This is the top half of the drone's weather skin, below its lid. Heights count from the arms' plane, radii from the body's axis.

The lower half joins at height 0 on a radius of 182, with four diagonal sleeves, 61 mm across at the root and 47 at the end, round the arms' carbon tubes. Each tube is 44 mm across and ends 326 mm from the axis, at the flange of the arm's socket. Four M2.5 screws hold the socket 17 mm inward of there, one on top, one below and two at the seam's height; their heads are 4.7 mm across and stand on the tube. Above sits a domed lid, its edge at radius 159.5 and height 50.5. A soft seal hangs from the lid's ring at height 53.5, between radii 137 and 144; it is 6 mm high and wants 2 mm of squeeze. The ring's bore is 137 in radius.

A frame 242 mm across its corners must go in from above after the halves are joined. The hinge has two M3 studs at the front, 10 mm either side of centre and 147.5 from the axis. At the rear a 15 mm wide toggle latch, rated for 200 N, holds the lid down against the seal, which pushes back with 25 N a metre, 22 N in all; it sits between two 12 mm push buttons 13° to each side. Water must not reach the electrics. We build 100 a year.

Vacuum-formed ASA, 0.85 mm thick, gives a light weatherproof skin from one tool. The sides lean in from radius 182 at the seam to 160.5 at the top, so the half draws.

The seal sets the ledge: 53.5 − 6 + 2 = 49.5 mm high. Inside it a coaming rises to 58 mm as a second bar to water. It stands about 4 mm inside the lid's ring, so the two don't touch as the skin warms and grows, and it tapers slightly to leave the tool. The hatch is 260 mm across, which passes the frame with 9 mm to spare all round.

Latch and buttons need flat ground on a curved side, so I form three shallow flats, 1 mm deep for the latch and 0.7 for the buttons. The router then cuts the hatch and the sleeves' ends, and the holes are drilled: 3.4 mm for the hinge studs, 12.2 for the buttons, 2.7 for the latch's two rivets and 6.5 in the sleeves, round the screws' heads, where sealant goes in. Two of each sleeve's three holes lie half in this skin's lower edge, and the router cuts those as notches.

The latch has about half of the seal's 22 N to hold, and its two 2.5 mm rivets then press on the skin with some 3 MPa. The full 200 N would make that 47 MPa, about where ASA yields, so the latch is set only as tight as the seal asks.

CAD program (build123d, mm):

```python
"""Upper shell."""

import functools
import math
from build123d import *

ARM_ANGLES = (-135, -45, 45, 135)  # two red arms in front, two white ones behind
CLEAR_M3 = 3.4
GLUE_LINE = 0.2  # in the seam between the two halves
WALL = 0.85
BELLY, LEDGE = -51, 49.5
SIDE = [(160.5, LEDGE), (173, 29.5), (180, 13), (182, 0), (176, -18), (159, -35), (135, -46.5), (110, BELLY)]  # radius, height
SIDE_HEADINGS = (-52, -62, -75, -90, -123, -146, -162, -180)
STUB_D, STUB_END, STUB_BLEND = 47, 326, 14
STUB = [(140, 30.5), (200, 30.5), (232, 29.5), (262, 26.3), (290, STUB_D / 2)]  # along the arm, radius
STUB_HEADINGS = (0, 0, -4, -7, 0)
STUB_CAP = 8  # the stubs are formed shut, this far beyond STUB_END, and are cut off STUB_GAP short of it
STUB_GAP, STUB_SCREW_HOLE = 1, 6.5  # between the skin and the socket's flange, and round the heads of its screws; sealant fills both
HATCH_R, COAMING_R, COAMING_FOOT_R, COAMING_TOP = 130, 132.5, 133.2, 58  # the coaming stands 4 inside the lid's ring, as a second bar to water
FORM_R = 2  # the corners of ledge and coaming
LATCH_SEAT = (90, 18, 1)  # flat seat: angle in plan, distance down from the ledge, depth
BUTTON_SEATS = ((77, 22, 0.7), (103, 22, 0.7))
VENT_AT = (-14, 92)
PAYLOAD_SOCKET_AT = (14, 92)
PAYLOAD_SOCKET_HOLE = 16.2
PANEL_HOLE = 12.2
HINGE_Y = -158.5
HINGE_STUDS = [(-10, 11), (10, 11)]
HINGE_HOLES = [(x, HINGE_Y + y) for x, y in HINGE_STUDS]
LATCH_RIVETS = (-6.5, -17)
RIVET_HOLE = 2.7
LEG_D = 16
LEG_Y = 62
LEG_Z = -45
CHANNEL_W, CHANNEL_DRAFT, CHANNEL_R, CHANNEL_EDGE = 17, 6, 5, 4
CHANNEL_TOP = LEG_Z + LEG_D / 2
STUD_X = 84
STUD_Y = 42
STUD_HOLE = 10
STUDS = [(sx * STUD_X, sy * STUD_Y) for sx in (1, -1) for sy in (1, -1)]
SOCKET_BAND = (-14, -20)
STUB_SCREW = sum(SOCKET_BAND) / 2
UP = (Align.CENTER, Align.CENTER, Align.MIN)
ONWARD = (Align.MIN, Align.CENTER, Align.CENTER)


def heading(degrees):
    return Vector(math.cos(math.radians(degrees)), math.sin(math.radians(degrees)))


def inset(points, headings, wall):
    """The points of a skin's outline, moved inward by wall, and the outline's directions there."""
    return [Vector(*p) + heading(a - 90) * wall for p, a in zip(points, headings)], [heading(a) for a in headings]


def seat_plane(angle, down, depth):
    """A flat seat on the shell's side: z points out of it, x up the slope."""
    side = Edge.make_spline(*inset(SIDE, SIDE_HEADINGS, 0))
    at, way, out = side.position_at(down / side.length), side.tangent_at(down / side.length), heading(angle)
    normal = out * -way.Y + Vector(0, 0, way.X)
    return Plane(out * at.X + Vector(0, 0, at.Y) - normal * depth, x_dir=out * -way.X - Vector(0, 0, way.Y), z_dir=normal)


LATCH_FLAT = seat_plane(*LATCH_SEAT)
LATCH = Plane(LATCH_FLAT.from_local_coords((9, 0, 0)), x_dir=LATCH_FLAT.x_dir, z_dir=LATCH_FLAT.z_dir)
BUTTONS = [seat_plane(*seat) for seat in BUTTON_SEATS]


def radial(z, radius, count=4, start=0):
    """Places round the z axis whose own z points outward."""
    return [Rot(0, 0, start + k * 360 / count) * Pos(radius, 0, z) * Rot(0, 90, 0) for k in range(count)]


def stub(wall):
    with BuildPart() as solid:
        with BuildSketch():
            with BuildLine():
                points, ways = inset(STUB, STUB_HEADINGS, wall)
                Spline(*points, tangents=ways)
                end = STUB_END + STUB_CAP - wall
                FilletPolyline(points[-1], (end, points[-1].Y), (end, 0), radius=STUB_CAP - 2 - wall)
                Polyline((end, 0), (points[0].X, 0), points[0])
            make_face()
        revolve(axis=Axis.X)
    return solid.part


def channel(wall):
    """The groove across the belly that takes a leg hoop, grown by wall."""
    depth, slope = 24, math.tan(math.radians(CHANNEL_DRAFT))
    half = CHANNEL_W / 2 + wall - slope * (LEG_D / 2 + wall)
    with BuildPart() as groove:
        with BuildSketch(Plane.YZ) as section:
            with Locations((0, CHANNEL_TOP + wall)):
                Polygon((-half - slope * depth, -depth), (half + slope * depth, -depth), (half, 0), (-half, 0), align=None)
            fillet(section.vertices().group_by(Axis.Y)[-1], CHANNEL_R + wall)
        extrude(amount=SIDE[3][0], both=True)
    return groove.part


def drum(wall):
    """The body without its stubs, seats and channels: its skin, or what lies wall under it."""
    with BuildPart() as solid:
        with BuildSketch(Plane.XZ) as section:
            with BuildLine():
                points, ways = inset(SIDE, SIDE_HEADINGS, wall)
                points[0] = Vector(SIDE[0][0] - wall / math.tan(math.radians(90 + SIDE_HEADINGS[0] / 2)), LEDGE - wall)
                Spline(*points, tangents=ways)
                top = COAMING_TOP - wall
                rim, foot = (COAMING_R - wall, top), (COAMING_FOOT_R - wall, LEDGE - wall)
                Polyline(points[-1], (0, BELLY + wall), (0, top), rim, foot, points[0])
            make_face()
            for corner, radius in ((rim, FORM_R - wall), (foot, FORM_R + wall), (points[0], FORM_R - wall)):
                fillet(section.vertices().sort_by_distance(corner)[0], radius)
        revolve(axis=Axis.Z)
    return solid.part


@functools.cache
def hull(wall):
    """The shut body as it is formed: its skin, or with wall the room inside."""
    with BuildPart() as solid:
        add(drum(wall))
        for seat in (LATCH_FLAT, *BUTTONS):
            with Locations(seat.offset(-wall)):
                Box(44, 44, 10, align=UP, mode=Mode.SUBTRACT)
        with PolarLocations(0, 4, ARM_ANGLES[0]):
            add(stub(wall))
        blends = solid.edges().filter_by(GeomType.BSPLINE).filter_by(lambda edge: math.hypot(edge.center().X, edge.center().Y) < 185)
        fillet(blends.filter_by(lambda edge: min(abs(edge.center().X), abs(edge.center().Y)) > 90), STUB_BLEND + wall)
        with Locations((0, LEG_Y), (0, -LEG_Y)):
            add(channel(wall), mode=Mode.SUBTRACT)
        underside = solid.faces().filter_by(GeomType.PLANE).group_by(Axis.Z)[0] + solid.faces().sort_by_distance((0, -SIDE[-2][0], SIDE[-2][1]))[:1]
        mouths = underside.edges().filter_by(GeomType.CIRCLE, reverse=True).filter_by_position(Axis.Z, BELLY - 1, CHANNEL_TOP + 2 * wall + 1)
        fillet(mouths.filter_by(lambda edge: abs(abs(edge.center().Y) - LEG_Y) < CHANNEL_W), CHANNEL_EDGE - wall)
    return solid.part


def shell_holes(side):
    """The holes in the upper (side 1) or lower (-1) half: the place on the skin, with z pointing out, and the diameter."""
    under, stubs = Rot(180, 0, 0), [Rot(0, 0, a) * Plane.YZ.offset(STUB_END).location for a in ARM_ANGLES]
    holes = [*[(end * place, STUB_SCREW_HOLE) for end in stubs for place in radial(STUB_SCREW, STUB_D / 2)],
             *[(Pos(x, y, BELLY) * under, STUD_HOLE) for x, y in STUDS],
             *[(Pos(x, y, LEDGE), CLEAR_M3) for x, y in HINGE_HOLES],
             *[(LATCH.location * Pos(x, 0), RIVET_HOLE) for x in LATCH_RIVETS],
             *[(seat.location, PANEL_HOLE) for seat in BUTTONS],
             (Pos(*VENT_AT, BELLY) * under, PANEL_HOLE), (Pos(*PAYLOAD_SOCKET_AT, BELLY) * under, PAYLOAD_SOCKET_HOLE)]
    return [(place, d) for place, d in holes if side * place.position.Z > -d / 2]


def half_hull(wall, side, beyond):
    """The hull's upper (side 1) or lower (-1) half, cut off this far beyond the seam."""
    return Solid(hull(wall).shell()).split(Plane.XY.offset(-side * beyond), Keep.TOP if side > 0 else Keep.BOTTOM)


side = 1

skin, room = (half_hull(wall, side, -GLUE_LINE / 2).faces().sort_by(Axis.Z, reverse=side < 0) for wall in (0, WALL))
with BuildPart() as shell:
    add(Solid(Shell([*skin[1:], *room[1:], *(skin[0] - room[0]).faces()])))  # skin and room meet at the seam
    with Locations((0, 0, LEDGE)):
        Cylinder(HATCH_R, COAMING_TOP, align=UP, mode=Mode.SUBTRACT)
    with PolarLocations(STUB_END - STUB_GAP, 4, ARM_ANGLES[0]):
        Box(2 * STUB_CAP, 2 * STUB_D, 2 * STUB_D, align=ONWARD, mode=Mode.SUBTRACT)
    for d in sorted({d for _, d in shell_holes(side)}):
        with Locations(*[place for place, size in shell_holes(side) if size == d]):
            Cylinder(d / 2, 6 * WALL, mode=Mode.SUBTRACT)

result = shell.part
```
